In a spraying drone, this part ties four arm roots together from below; a matching part lies above, with 50 mm between their mid-planes. From the centre, each diagonal arm has M4 clamp bolts at 78 and 112 mm along it and 24 mm to either side, and brings up to 130 N m of upward bending. A 104 mm square circuit board hangs below on M3 posts at (±46, ±46), with plugs that rise through this part within 49 mm of the centre; the hull hangs on M3 posts at (±69, -62) and (±69, 54), and a cable loom passes down a 26 x 12 mm way at (83, -12), whose long side runs along y. The hull leaves an octagon 218 mm wide, 262 mm long and 260 mm across its diagonals, and nuts can't be held by hand once it is closed. We need 400 a year.

Arm bending reaches this part as an in-plane pull: 130 N m / 50 mm = 2.6 kN per arm. A flat sheet carries that well, so I laser-cut it from 2 mm 6061-T6 with no bends.

A 112 mm round window clears the plugs. Three rounded windows between the arms take out mass. On the weakest cut, across the front and rear windows, two arms pull 3.7 kN through 121 mm², an average of 30 MPa.

The outline follows the hull with about 1 mm to spare. All bolt and post holes are sized for self-clinching nuts: 5.4 mm for M4 and 4.2 mm for M3. The nuts are pressed in beforehand, so every screw can be driven from one side. The loom gets a slot of its own size.

CAD program (FreeCAD, mm):

```python
"""Bottom plate."""

import math
import FreeCAD as App
import Part
from FreeCAD import Vector

ARM_ANGLES = (-135, -45, 45, 135)
PLATE_T = 2
CLAMP_BOLT_Y = 24
CLAMP_AT = (78, 112)
BOARD_POST_AT = 46
BOARD_WINDOW_D = 112
CLINCH = {3: (4.2, 6.3, 1.5), 4: (5.4, 7.9, 2)}
LOOM_X = 83
LOOM_Y = -12
LOOM_SLOT = (26, 12)
HULL_X = 114
HULL_Y = 136
HULL_CORNER = 135
HULL_R = 8
SKIN = 2
BELLY_SCREW_X = 69
HULL_POSTS = [(x, y) for x in (-BELLY_SCREW_X, BELLY_SCREW_X) for y in (-62, 54)]

CUT_Z = -1
CUT_H = PLATE_T + 2


def spot(turn, x=0, y=0, z=0):
    point = turn.multVec(Vector(x, y, z))
    return point.x, point.y


def rounded_prism(corners, radius, z, height):
    points = [Vector(x, y, z) for x, y in corners]
    face = Part.Face(Part.makePolygon(points + points[:1]))
    prism = face.extrude(Vector(0, 0, height))
    uprights = [e for e in prism.Edges if e.BoundBox.ZLength > height / 2]
    return prism.makeFillet(radius, uprights)


def window(x, y, width, length, radius):
    a, b = width / 2, length / 2
    corners = [(x - a, y - b), (x + a, y - b), (x + a, y + b), (x - a, y + b)]
    return rounded_prism(corners, radius, CUT_Z, CUT_H)


def hole(x, y, diameter):
    return Part.makeCylinder(diameter / 2, CUT_H, Vector(x, y, CUT_Z))


def upright_slot(x, y, length, width):
    r = width / 2
    s = length / 2 - r
    a = Vector(x + r, y - s, CUT_Z)
    b = Vector(x + r, y + s, CUT_Z)
    c = Vector(x - r, y + s, CUT_Z)
    d = Vector(x - r, y - s, CUT_Z)
    wire = Part.Wire([
        Part.LineSegment(a, b).toShape(),
        Part.Arc(b, Vector(x, y + s + r, CUT_Z), c).toShape(),
        Part.LineSegment(c, d).toShape(),
        Part.Arc(d, Vector(x, y - s - r, CUT_Z), a).toShape(),
    ])
    return Part.Face(wire).extrude(Vector(0, 0, CUT_H))


ARM_TURNS = [App.Rotation(Vector(0, 0, 1), angle) for angle in ARM_ANGLES]
ROOT_BOLTS = [spot(turn, x, y) for turn in ARM_TURNS for x in CLAMP_AT for y in (-CLAMP_BOLT_Y, CLAMP_BOLT_Y)]
BOARD_POSTS = [(x, y) for x in (-BOARD_POST_AT, BOARD_POST_AT) for y in (-BOARD_POST_AT, BOARD_POST_AT)]


def deck(inset):
    """The hull's rim from above, without the socket housing at the rear."""
    x, y, diagonal = HULL_X - inset, HULL_Y - inset, (HULL_CORNER - inset) * math.sqrt(2)
    radius = max(HULL_R - inset, 3)
    half = [(diagonal - y, -y), (x, x - diagonal), (x, diagonal - x), (diagonal - y, y)]
    corners = half + [(-a, b) for a, b in half[::-1]]
    return rounded_prism(corners, radius, 0, PLATE_T)


plate = deck(SKIN + 3.7)

cuts = [hole(0, 0, BOARD_WINDOW_D)]
for size, points in ((3, BOARD_POSTS + HULL_POSTS), (4, ROOT_BOLTS)):
    cuts += [hole(x, y, CLINCH[size][0]) for x, y in points]
cuts.append(upright_slot(LOOM_X, LOOM_Y, *LOOM_SLOT))
cuts += [window(0, y, 56, 44, 8) for y in (-95, 95)]
cuts.append(window(-82, 0, 28, 48, 8))

result = plate.cut(cuts)
Part.show(result)
```
